A servo motor's shaft turns at up to 6000 rpm, delivers 3.8 N m at peak and takes 245 N across at z -15 and 98 N along. With z counted rearward from the mounting face, its output end is 14 h6 to z -30 with a 5 x 5 x 20 mm key 3 mm from the tip and an M4 thread 15 mm deep. Behind it come a 15 x 35 x 11 mm bearing from z 0.4, rotor parts from z 13.55 to 62.95 (two pressed cores of 17 mm bore between two glued balance rings of 17.15 mm bore), a 10 x 26 x 8 mm bearing from z 66 and an encoder hub of 8 mm bore, which an M3 screw pulls against that bearing; the hub's inner end is at z 81. One goes into each of 100,000 motors a year.

Bearings and rotor set the diameters, so stress is low. The worst place is the 14.5 mm relief under the front bearing's rear edge: 245 N gives 16 MPa in bending, and 19 MPa with peak torque. C45 bar is enough, turned from both ends, with the keyway milled and the seats ground.

A 19.5 mm collar from z 11.4 to 13.55 stops the front bearing on one side and the rotor on the other. From there the steps only get smaller, so everything is pushed on from its own end. The rotor seat is 17.04 mm; its 0.04 mm of interference carries far more than 3.8 N m.

Reliefs 0.8 mm wide let the grinding wheel run out at three seats. The rear journal ends 0.3 mm inside its bearing and the stub 0.6 mm short of the hub's inner end, so the M3 screw really clamps the bearing's ring. The keyway is 3 mm deep and 0.03 mm narrower than the key, which holds it tight.

CAD program (CadQuery, mm):

```python
"""Shaft."""

import math
import cadquery as cq

LEAD_IN = 0.4
FRONT_BEARING, FRONT_BEARING_Z = (15, 35, 11, 21.4), 0.4  # 6202
REAR_BEARING, REAR_BEARING_Z = (10, 26, 8, 15.1), 66  # 6000
JOURNAL_GRIP = 0.006
SHEET = 0.35
SHEETS = 126
STACK_Z = 16.2
STACK = SHEET * SHEETS
SHAFT_D, SHAFT_OUT, SHAFT_STEP_Z = 14, 30, -4
KEY_W, KEY_L, KEYWAY_DEEP, KEY_FROM_TIP = 5, 20, 3, 3
KEYWAY_W, KEYWAY_L = KEY_W - 0.03, KEY_L + 0.1  # P9
END_THREAD, END_THREAD_L, END_DRILL, END_DRILL_L = 4, 15, 3.3, 18
COLLAR_D, CORE_SEAT_D, CORE_GRIP, NECK_D = 19.5, 17, 0.04, 13.5
STUB_D, STUB_END_Z, HUB_THREAD, HUB_THREAD_L, HUB_DRILL, HUB_DRILL_L = 8, 80.4, 3, 7, 2.5, 9
MAGNET_L, MAGNET_PLAY = 22.75, 0.45
ROTOR_CORE_L = MAGNET_L + MAGNET_PLAY
BALANCE_T = 1.5
PLATE_Z = REAR_BEARING_Z + REAR_BEARING[2]
HUB_PLAY = 0.02


def lathe_profile(points):
    """A half section from (diameter, z) points, to revolve about z."""
    return cq.Workplane("XZ").polyline([(d / 2, z) for d, z in points]).close()


def tapped_hole(z, way, thread, length, drill, depth, mouth=0.0):
    """A blind thread that runs from z along way, with a chamfer of mouth."""
    point = drill / 2 / math.tan(math.radians(70))
    start = [(thread + 2 * mouth, z), (thread, z + way * mouth)] if mouth else [(thread, z)]
    return lathe_profile([(0, z), *start, (thread, z + way * length), (drill, z + way * length), (drill, z + way * depth), (0, z + way * (depth + point))]).revolve()


FRONT_JOURNAL, REAR_JOURNAL = FRONT_BEARING[0] + JOURNAL_GRIP, REAR_BEARING[0] + JOURNAL_GRIP
COLLAR_Z, SHAFT_END_D, SEAT_D = FRONT_BEARING_Z + FRONT_BEARING[2], SHAFT_D - 0.005, CORE_SEAT_D + CORE_GRIP
ROTOR_CORE_Z = STACK_Z + STACK / 2 - ROTOR_CORE_L
ROTOR_Z, ROTOR_END_Z = ROTOR_CORE_Z - BALANCE_T, ROTOR_CORE_Z + 2 * ROTOR_CORE_L
KEY_Z = KEY_FROM_TIP + KEY_L / 2 - SHAFT_OUT
SHAFT_FRONT = [(COLLAR_D, COLLAR_Z), (FRONT_JOURNAL, SHAFT_STEP_Z), (SHAFT_END_D, -SHAFT_OUT)]
SHAFT_REAR = [(COLLAR_D, ROTOR_Z), (SEAT_D, ROTOR_END_Z + BALANCE_T + 0.5), (NECK_D, REAR_BEARING_Z), (REAR_JOURNAL, PLATE_Z - 0.3), (STUB_D - HUB_PLAY, STUB_END_Z)]
SHAFT_CHAMFER, RELIEF_W, RELIEF_H = 0.3, 0.8, 0.25
RELIEFS = [(FRONT_JOURNAL, COLLAR_Z - RELIEF_W), (SEAT_D, ROTOR_Z), (REAR_JOURNAL, REAR_BEARING_Z)]  # for the grinding wheel


def stepped(steps, way):
    """(diameter, z) points from the collar to one end, each step's free edge chamfered."""
    points = []
    for (d, z), after in zip(steps, steps[1:] + [(0, None)]):
        points += [(d, z - way * SHAFT_CHAMFER), (d - 2 * SHAFT_CHAMFER, z), (after[0], z)]
    return points


shaft = lathe_profile(stepped(SHAFT_FRONT, -1)[::-1] + stepped(SHAFT_REAR, 1)).revolve()
for d, z in RELIEFS:
    shaft = shaft.cut(lathe_profile([(d - 2 * RELIEF_H, z), (d + 0.01, z), (d + 0.01, z + RELIEF_W), (d - 2 * RELIEF_H, z + RELIEF_W)]).revolve())
shaft = shaft.cut(tapped_hole(-SHAFT_OUT, 1, END_THREAD, END_THREAD_L, END_DRILL, END_DRILL_L, LEAD_IN))
shaft = shaft.cut(tapped_hole(STUB_END_Z, -1, HUB_THREAD, HUB_THREAD_L, HUB_DRILL, HUB_DRILL_L, LEAD_IN))
keyway = cq.Workplane("ZX", origin=(0, SHAFT_D / 2 - KEYWAY_DEEP, KEY_Z)).slot2D(KEYWAY_L, KEYWAY_W).extrude(KEY_W)

result = shaft.cut(keyway)
```
